The robot's arms are open cages: two flat strips, opposite each other, run along a motor. Partway along the motor the strips need a ring that holds them at their distance and, in the upper arm, guards the encoder lead beside the motor. There are two cages in each arm, so 40 rings a year.

Datum is the cage's axis. The strips are 22 mm wide and 4 mm thick, with their inner faces 35 mm from the axis. Each has one 3.4 mm hole on its centre line at the ring's mid-height. The motor inside is 42 mm across. In the upper arm a 2 mm encoder lead passes between it and the ring, in front. The motor's 6 mm cables plug in at its back, just above the ring, and stay outside it.

Arm loads stay in the strips. What the ring does meet is people's hands: allow for a squeeze of 200 N from any side. Strip edges must not stand out where fingers go.

A hand's squeeze and a screw thread at each strip are all the ring has to carry, so 6061 is enough. With 40 a year and flats to cut, I mill it from plate.

The strips' corners lie √(39² + 11²) = 40.5 mm from the axis. An outside diameter of 82 mm just covers them, and each strip lies in a notch 29 mm wide.

The bore is 75 mm, which leaves 16.5 mm in front of the motor and behind it, ample for the 2 mm lead, and a wall of 3.5 mm. Behind each strip the bore is flattened to leave a pad 6 mm thick, two diameters of thread for an M3 screw.

The ring is 12 mm high. Squeezed on its thin sides with 200 N, it bends with 200 × 39 / π = 2.5 N m, or about 100 MPa. That is well under the yield of 6061-T6, roughly 270 MPa.

The model, in FreeCAD:

```python
"""Cage ring."""

import FreeCAD as App
import Part
from FreeCAD import Vector

R6 = 3.2
R10 = 5.2
X = Vector(1, 0, 0)
Z = Vector(0, 0, 1)

STRIP_X = (35, 39)
STRIP_HALF = 11
CAGE_RING_Z = (-45, -33)


def upright_edges(shape):
    return [e for e in shape.Edges if e.BoundBox.ZLength > 1 and isinstance(e.Curve, (Part.Line, Part.LineSegment))]


def strip_notches(z0, z1):
    half = STRIP_HALF + 3.5
    notch = Part.makeBox(50 - STRIP_X[0], 2 * half, z1 - z0, Vector(STRIP_X[0], -half, z0))
    inner = [e for e in upright_edges(notch) if abs(e.CenterOfMass.x - STRIP_X[0]) < 0.01]
    notch = notch.makeFillet(R6, inner)
    return [notch, notch.rotated(Vector(0, 0, 0), Z, 180)]


def cage_bore(d, z0, z1):
    """Round, with a pad behind each strip."""
    bore = Part.makeCylinder(d / 2, z1 - z0, Vector(0, 0, z0))
    bore = bore.common(Part.makeBox(58, 2 * d, z1 - z0, Vector(-29, -d, z0)))
    return bore.makeFillet(R10, upright_edges(bore))


z0, z1 = CAGE_RING_Z
piece = Part.makeCylinder(82 / 2, z1 - z0, Vector(0, 0, z0))
piece = piece.cut(cage_bore(75, z0, z1))
for notch in strip_notches(z0, z1):
    piece = piece.cut(notch)

# M3 holes through both pads, on one axis
reach = STRIP_X[0] + 0.5
piece = piece.cut(Part.makeCylinder(3 / 2, 2 * reach, Vector(-reach, 0, (z0 + z1) / 2), X))

result = piece.removeSplitter()
Part.show(result)
```
